An optical range sensor, 30 × 14 × 13 mm with its plug at the back, has to watch for missing floor ahead of an indoor robot, looking 60° below level from behind a window in the 4 mm ABS front shell. Measured from the robot's middle and from the floor, the window runs from 83 to 119 mm sideways; its lower edge rises from 544 to 576 and its upper edge from 592 to 603. The shell's outer face lies 246 mm ahead of the middle at the window's inner edge and curves back to 227 at the outer one. The sensor works from 100 to 800 mm, carries no load, and must not see its own housing. Twenty right-hand housings are needed a year.

The sensor's beam decides the shape. The pocket is a wedge whose floor runs parallel to the beam, 9 mm from its axis, so the axis meets no plastic; the beam's spread is to be tested. The seat is square to the beam, 89 mm back along it from the inner end of the window's lower edge. From the sensor's face the floor is about 710 mm away, inside its range of 800.

The recess is 36 wide and 18 high at the seat, which leaves 3 and 2 mm round the sensor for bonding it in. A 10 mm hole behind it passes the plug.

It is printed in ABS: twenty a year don't pay for a mould, and ABS bonds to the shell. The side walls are 4 mm. The front is trimmed to the shell's inner curve less 0.1 mm of glue, so the pocket needs no screws. Only the inner side wall ends flat, up to 1.3 mm short of the shell; the methacrylate fills up to 2.

The part in build123d (millimetres):

```python
"""Right sensor pocket."""

import math
from functools import cache
from itertools import accumulate
from build123d import *

WALL = 4  # formed shells
BOND = 0.1  # the least glue line; the methacrylate fills up to 2
SEAM_Y = 23  # middle of the column, where its two shells meet
SEAM_LEAN = 8  # each shell's oval is centred this far past the seam, for draft
COLUMN_HALF, COLUMN_DEEP = 232, 239
COLUMN_FRONT = SEAM_Y + COLUMN_DEEP
REAR_TOP = 1000
LID_Z = 979
LID_SLOPE = 0.72
LID_EDGE = 12
FRONT_ROWS = ((130, 349, 331), (195, 339, 328), (255, 327, 301), (305, 295, 269), (340, 266, 264), (372, 237, 261), (430, COLUMN_HALF, COLUMN_FRONT))
RANGER_X = 101
RANGER_W = 36
RANGER_FOOT = 544
RANGER_DIP = 60
RANGER_DEEP = 89
RANGER_ROOM = 18
FAR = 1500


def slab(x=(-FAR, FAR), y=(-FAR, FAR), z=(-FAR, FAR)):
    """A block between the given limits."""
    x, y, z = sorted(x), sorted(y), sorted(z)
    return Solid.make_box(x[1] - x[0], y[1] - y[0], z[1] - z[0], Plane((x[0], y[0], z[0])))


def under(z, slope):
    """All that lies under the plane which is z high at y = 0 and falls by slope toward the front."""
    return slab(z=(-FAR, 0)).moved(Location((0, 0, z), (-math.degrees(math.atan(slope)), 0, 0)))


def rod(place, d, start, end):
    """A cylinder along the z of a place."""
    return Solid.make_cylinder(d / 2, end - start, Plane(place).offset(start))


def outline(points, radii=0):
    """A face through points, with its corners rounded: one radius, or one for each corner."""
    face = Face(Wire.make_polygon([(*p, 0) for p in points]))
    for point, radius in zip(points, radii if isinstance(radii, (list, tuple)) else [radii] * len(points)):
        if radius:
            face = face.fillet_2d(radius, [face.vertices().sort_by_distance((*point, 0))[0]])
    return face if face.normal_at().Z > 0 else -face


def across_x(face, x=(-FAR, FAR)):
    """A side view, drawn in y and z, swept along x."""
    return Solid.extrude(Plane.YZ.offset(x[0]) * face, (x[1] - x[0], 0, 0))


def steered(rows, t):
    """The row at t, from 0 to len(rows) - 1, on the smooth curve that the rows steer."""
    rows = [[2 * a - b for a, b in zip(*rows[:2])], *rows, [2 * a - b for a, b in zip(rows[-1], rows[-2])]]
    k = min(max(int(t), 0), len(rows) - 4)
    f = t - k
    weights = ((1 - f) ** 3, 3 * f**3 - 6 * f**2 + 4, -3 * f**3 + 3 * f**2 + 3 * f + 1, f**3)
    return [sum(w * r[c] for w, r in zip(weights, rows[k:])) / 6 for c in range(len(rows[0]))]


def on_oval(row, angle, full=2):
    z, slope, half, back, front = row
    c, s = math.cos(angle), math.sin(angle)
    size = (abs(c) ** full + abs(s) ** full) ** (-1 / full)
    y = (back + front) / 2 + (front - back) / 2 * s * size
    return Vector(half * c * size, y, z - slope * y)


def loop(points):
    return Wire([Edge.make_spline(points, periodic=True, parameters=list(range(len(points) + 1)))])


@cache
def skin(rows, wall=0, seam=90, step=15, full=2):
    """A smooth solid through ovals that the rows steer, or the room inside a wall of even thickness."""
    ts = [(len(rows) - 1) * k / 400 for k in range(401)]
    fine = [steered(rows, t) for t in ts]
    run = [0, *accumulate(math.hypot(b[0] - a[0], max(abs(v - u) for u, v in zip(a[2:], b[2:]))) for a, b in zip(fine, fine[1:]))]
    count, sections = round(run[-1] / step), []
    for k in range(count + 1):
        s = run[-1] * k / count
        i = min(sum(r <= s for r in run), 400)
        t = ts[i - 1] + (ts[i] - ts[i - 1]) * (s - run[i - 1]) / (run[i] - run[i - 1])
        row, after = steered(rows, t), steered(rows, t + 0.001)
        points = []
        for angle in (math.radians(seam + 15 * j) for j in range(24)):
            p = on_oval(row, angle, full)
            outward = (on_oval(row, angle + 0.0001, full) - p).cross(on_oval(after, angle, full) - p).normalized()
            points.append(p - outward * wall)
        if k in (0, count):  # the ends stay flat
            z = sum(p.Z + row[1] * p.Y for p in points) / len(points)
            points = [Vector(p.X, p.Y, z - row[1] * p.Y) for p in points]
        sections.append(loop(points))
    return Solid.make_loft(sections)


def column_rows(rows, reach, top):
    """Body rows, carried on up the straight column."""
    mid = SEAM_Y - math.copysign(SEAM_LEAN, reach)
    rows = (*rows, *((z, COLUMN_HALF, reach) for z in (500, 600, top)))
    return tuple((z, 0, half, *sorted((y, 2 * mid - y))) for z, half, y in rows)


@cache
def front_body(wall=0):
    """The front of the body, under its slanted lid."""
    with BuildPart() as body:
        add(skin(column_rows(FRONT_ROWS, COLUMN_FRONT, REAR_TOP + 200), wall, -90))
        add(under(LID_Z - wall * math.hypot(1, LID_SLOPE), LID_SLOPE), mode=Mode.INTERSECT)
        fillet(body.faces().filter_by(GeomType.PLANE).sort_by(Axis.Z)[-1].edges(), LID_EDGE - wall)
    return body.part.solid()


def column_front(x):
    return SEAM_Y - SEAM_LEAN + (COLUMN_DEEP + SEAM_LEAN) * math.sqrt(1 - (x / COLUMN_HALF) ** 2)


RANGER_SIDES = (RANGER_X - RANGER_W / 2, RANGER_X + RANGER_W / 2)
RANGER_LIP = Location((RANGER_X, column_front(RANGER_SIDES[0]), RANGER_FOOT), (-90 - RANGER_DIP, 0, 0))
RANGER_SEAT = RANGER_LIP * Pos(0, -RANGER_ROOM / 2, -RANGER_DEEP)


def ranger_room():
    """The recess of the right range sensor."""
    floor = [(RANGER_LIP * Pos(0, y, z)).position for y, z in ((0, 30), (0, -RANGER_DEEP), (-RANGER_ROOM, -RANGER_DEEP))]
    return across_x(outline([*((p.Y, p.Z) for p in floor), (300, floor[2].Z), (300, floor[0].Z)]), RANGER_SIDES)


@cache
def make_right_sensor_pocket():
    """Bonded behind its window."""
    room = ranger_room().bounding_box()
    with BuildPart() as pocket:
        add(slab((room.min.X - WALL, room.max.X + WALL), (room.min.Y - WALL, column_front(room.min.X) - WALL), (RANGER_FOOT - WALL, room.max.Z + WALL)))
        add(front_body(WALL + BOND), mode=Mode.INTERSECT)
        add([ranger_room(), rod(RANGER_SEAT, 10, -20, 1)], mode=Mode.SUBTRACT)  # and the way for its plug
    return pocket.part


result = make_right_sensor_pocket()
```
